Each wheel of a small tracked robot runs outboard of a sheet-metal side plate on a fixed M6 screw. Your part holds the bearing away from the plate.

From the plate's outer face, in mm: the bearing's inner ring starts at 21.5 and is 10.2 in outside diameter. Only that ring may be touched, since the shield beside it turns with the wheel. The wheel's back also turns round this part, with a hole of 10.9 at its narrowest. The plate's hole is 6.4; at the idler and the top roller it is a slot of that width.

Screw and locknut clamp the whole stack. The wheel's load acts at 23 and reaches 55 N when the track pulls hardest on the idler. The joint must not open under it, and the wheel must stay square to the plate. Robots work indoors and are taken apart for repair. Quantity: 20,000 a year.

The clamped stack is only as square as this part's ends, so it is turned from bar, which gives flat, parallel faces. 6061-T6 is light and carries the clamping load; anodising protects it.

Length is 21.5 mm, straight from the gap. The outside diameter is 10 mm: almost the full width of the inner ring, yet clear of the shield and of the turning wheel. The 6.2 mm bore slides over the screw with little play. Edges are broken by 0.3 mm.

The wheel's load gives 55 × 23 = 1,265 N mm at the plate. An M6 screw tightened to 3 N m on top of the locknut's own drag clamps with roughly 3 / (0.2 × 0.006) = 2,500 N, which presses a full end face, 9.4 over 6.8 mm, with 75 MPa. Over a slot only about 14 mm² of it bears, at some 180 MPa. Whether the joint stays closed there, and the sheet keeps its shape, is to be tested.

The part in build123d (millimetres):

```python
"""Axle spacer."""

from build123d import *

STANDING = (Align.CENTER, Align.CENTER, Align.MIN)
SPACER_D, SPACER_L = 10, 21.5
SLEEVE_BORE, SLEEVE_EDGE = 6.2, 0.3
diameter = SPACER_D
length = SPACER_L

with BuildPart() as part:
    Cylinder(diameter / 2, length, align=STANDING)
    Hole(SLEEVE_BORE / 2)
    chamfer(part.edges().filter_by(GeomType.CIRCLE), SLEEVE_EDGE)

result = part.part
```
